Four round arms, 38 mm across, leave the body of a washing drone through its plastic shell. Each passes through a 42 mm hole in a 2 mm wall. The hole is split along the arm's axis, half in the upper shell and half in the lower, and the halves close over the arm during assembly. From the split the wall leans back toward the body, by 3 degrees going up and 7 degrees going down.

Fill the gap so that spray stays out and the vibrating arm can't rub on the shell. The shell carries no load from the arm. Inside, a clamp block begins 11.6 mm behind the wall's outer face at the split; outside there is plenty of room. It meets water, detergent and sun. We use 16,000 a year.

The gap is 2 mm all round and has to seal against two half holes, so I want a soft ring that is squeezed on both sides. EPDM stands water, detergent and sun, and a simple two-part mould makes the ring.

Its bore is 37.2 mm, so it stretches about 2 per cent on the 38 mm arm and stays where it is pushed. The body is 42.1 mm across and fills the 42 mm hole as the shells close. It reaches 7 mm inward from the wall's outer face at the split, and ends 4.6 mm short of the clamp block. The leaning wall's inner face is deepest at the bottom of the hole, 4.6 mm in, so the body passes it by 2.4 mm there.

Outside, a flange 46 mm across and 2.6 mm thick covers the hole's edge and the ends of the split by 2 mm. It touches the wall only at the split; at the hole's edge the wall falls 1.1 mm behind it at the top and 2.6 mm at the bottom. There the flange only sheds spray, and the squeezed body seals. It also stops the ring from being drawn in. Its outer edge is rounded by 1.5 mm. The mould parts under the flange.

The model, in CadQuery:

```python
"""Stem collar."""

import cadquery as cq

STEM_D = 38

r = STEM_D / 2

result = (
    cq.Workplane("XY")
    .circle(r + 4)
    .extrude(2.6)
    .faces(">Z")
    .edges()
    .fillet(1.5)
    .faces("<Z")
    .workplane()
    .circle(r + 2.05)
    .extrude(7)
    .faces("<Z")
    .workplane()
    .hole(2 * (r - 0.4))
)
```
